- Seat for a child of two to four years on a pedal tricycle. The legs swing past its front while pedalling.
- Datum: the axis of an M6 fixing hole, at the top face of the support.
- Support: a steel plate 44 mm wide with both long edges folded down. It runs from 45 mm ahead of the datum to 75 mm behind it.
- The underside of the plate is open at the hole for a nut.
- The sitting face lies 10 to 35 mm above the plate.
- Load: 500 N, which may shift forward or to one side. The seat must not turn on its support.
- Sun, rain and bare legs, so no sharp edges or proud hardware.
- 20,000 needed each year.

One injection moulding in UV-stabilised PP gives the shape, the grip and the fixing in a single piece. The outline is about 247 mm long and 199 mm wide at the back, and narrows to a nose that leaves room for the thighs. The upper edge is rounded by 10 mm.

The shell is 3 mm thick. Underneath, ribs about 2.2 mm thick at the root and 1.9 mm at the plate run across and along it and stand on the steel plate, so the load goes into the plate and not through the skirt. The ribs are cut away 45.2 mm wide around the 44 mm plate. They straddle it, and one screw is enough because the seat cannot turn.

The screw passes through a solid column that bears on the plate. Its head sits in a 13 mm recess, about 1 mm below the sitting face. A raised grid 0.6 mm high and a ribbed band down the middle are cut in the tool. The nose reaches 94 mm ahead of the plate, so a full load there needs a test.

The model, in CadQuery:

```python
"""Saddle. The origin is on the fixing hole's axis, 12 mm below the top face of the support; the nose points to -Y."""

import math

import cadquery as cq

DRAFT = 0.6
M6_CLEAR = 6.6
SEAT_W = 44
SEAT_L = 120
SEAT_Y = 15
SADDLE_H = 28
SADDLE_WALL = 3
SADDLE_HALF = [(18.5, -139, 14), (28, -34, 90), (100, 30, 48), (99, 100, 38)]
SADDLE_BACK = (0, 111, 500)
SADDLE_EDGE, SADDLE_DRAFT, SADDLE_CROWN, SADDLE_DIP, DIP_AT = 10, 4, 1000, 1800, -90
GRID, GRID_COUNT, GRID_LINE, GRID_H, BORDER = 12, (15, 23), 1, 0.6, 12.5
BAND_RIBS, BAND_PITCH, BAND_GROOVE, BAND_H = 5, 4, 1.8, 0.5
RECESS_D, RECESS = 13, 2
SADDLE_RIBS, SADDLE_RIB, SADDLE_PITCH, SADDLE_KEELS, SADDLE_SEAT = 4, 2.4, 30, 13, 12  # its ribs stand on the plate at this height


def saddle_plan(inset):
    corners = [*SADDLE_HALF, SADDLE_BACK, *[(-x, y, r) for x, y, r in SADDLE_HALF[::-1]]]
    points = [cq.Vector(x, y, 0) for x, y, _ in corners]
    arcs = []
    for i, (_, _, radius) in enumerate(corners):
        before = (points[i - 1] - points[i]).normalized()
        after = (points[(i + 1) % len(points)] - points[i]).normalized()
        reach = radius / math.tan(before.getAngle(after) / 2)
        arcs.append((points[i] + before * reach, points[i] + after * reach))
    plan = cq.Workplane("XY").moveTo(arcs[-1][1].x, arcs[-1][1].y)
    for start, end in arcs:
        plan = plan.lineTo(start.x, start.y).tangentArcPoint((end.x, end.y), relative=False)
    plan = plan.close()
    return plan.offset2D(-inset) if inset else plan


def along_dip(section):
    """Sweeps a cross section along the saddle's dip."""
    pivot = SADDLE_H + SADDLE_DIP
    return section.revolve(10, (0, pivot), (1, pivot)).rotate((0, DIP_AT, pivot), (1, DIP_AT, pivot), -3)


def saddle_top(height):
    """All that lies under the sitting face, which is crowned across."""
    side = height - SADDLE_CROWN + math.sqrt(SADDLE_CROWN**2 - 120**2)
    return along_dip(
        cq.Workplane("XZ", origin=(0, DIP_AT, 0))
        .moveTo(-120, -50)
        .lineTo(120, -50)
        .lineTo(120, side)
        .threePointArc((0, height), (-120, side))
        .close()
    )


def saddle_band():
    """Ribs down the middle."""
    top = SADDLE_H + BAND_H
    band = along_dip(
        cq.Workplane("XZ", origin=(0, DIP_AT, 0))
        .moveTo(0, top - SADDLE_WALL / 2)
        .rect(BAND_RIBS * BAND_PITCH - BAND_GROOVE, SADDLE_WALL)
    )
    grooves = along_dip(
        cq.Workplane("XZ", origin=(0, DIP_AT, 0))
        .pushPoints([((i - (BAND_RIBS - 2) / 2) * BAND_PITCH, top) for i in range(BAND_RIBS - 1)])
        .rect(BAND_GROOVE, 1.8 * BAND_H)
    )
    return (
        saddle_plan(BORDER + GRID_LINE / 2)
        .moveTo(0, 0)
        .circle(RECESS_D - 2)
        .extrude(2 * SADDLE_H)
        .intersect(band.cut(grooves))
    )


def saddle_form(inset):
    return (
        saddle_plan(inset)
        .extrude(SADDLE_H + 14, taper=SADDLE_DRAFT)
        .intersect(saddle_top(SADDLE_H - inset))
        .faces(">Z")
        .edges()
        .fillet(SADDLE_EDGE - inset)
    )


above = SADDLE_H + 10

# raised grid
border = saddle_plan(BORDER).extrude(20)
grid = (
    cq.Workplane("XY")
    .rarray(GRID, 1, GRID_COUNT[0], 1)
    .rect(GRID_LINE, GRID * GRID_COUNT[1])
    .extrude(20)
    .rarray(1, GRID, 1, GRID_COUNT[1])
    .rect(GRID * GRID_COUNT[0], GRID_LINE)
    .extrude(20)
    .cut(cq.Workplane("XY").rect(2 * GRID - GRID_LINE, GRID * GRID_COUNT[1]).extrude(20))
    .intersect(border)
    .union(border.cut(saddle_plan(BORDER + GRID_LINE).extrude(20)))
    .translate((0, 0, SADDLE_H - 6))
    .intersect(saddle_top(SADDLE_H + GRID_H))
)

# hollow underside with ribs
ribs = (
    cq.Workplane("XY", origin=(0, SEAT_Y, above))
    .rarray(1, SADDLE_PITCH, 1, SADDLE_RIBS)
    .rect(220, SADDLE_RIB)
    .extrude(1 - above, taper=DRAFT)
    .rarray(2 * SADDLE_KEELS, 1, 2, 1)
    .rect(SADDLE_RIB, SEAT_L + SADDLE_PITCH)
    .extrude(1 - above, taper=DRAFT)
    .moveTo(0, -SEAT_Y)
    .rect(SADDLE_RIB, 300)
    .extrude(1 - above, taper=DRAFT)
    .moveTo(0, -SEAT_Y)
    .circle(RECESS_D / 2)
    .extrude(1 - above, taper=DRAFT)
)
hollow = (
    saddle_form(SADDLE_WALL)
    .cut(ribs)
    .cut(
        cq.Solid.makeCone(
            RECESS_D / 2 + 1.5, RECESS_D / 2 + 2, 8, pnt=cq.Vector(0, 0, SADDLE_H - RECESS - SADDLE_WALL)
        )
    )
)

# the ribs straddle the plate, so that the saddle can't turn
seat = (
    cq.Workplane("XY", origin=(0, SEAT_Y, 0))
    .rect(SEAT_W + 1.2, SEAT_L + 2)
    .extrude(SADDLE_SEAT, taper=DRAFT)
)

result = (
    saddle_form(0)
    .union(saddle_band())
    .union(grid)
    .cut(hollow)
    .cut(seat)
    .cut(cq.Solid.makeCone(RECESS_D / 2 - 0.3, RECESS_D / 2 + 0.3, 8, pnt=cq.Vector(0, 0, SADDLE_H - RECESS)))
    .cut(cq.Solid.makeCone(M6_CLEAR / 2 + 0.3, M6_CLEAR / 2, SADDLE_H - RECESS))
)
```
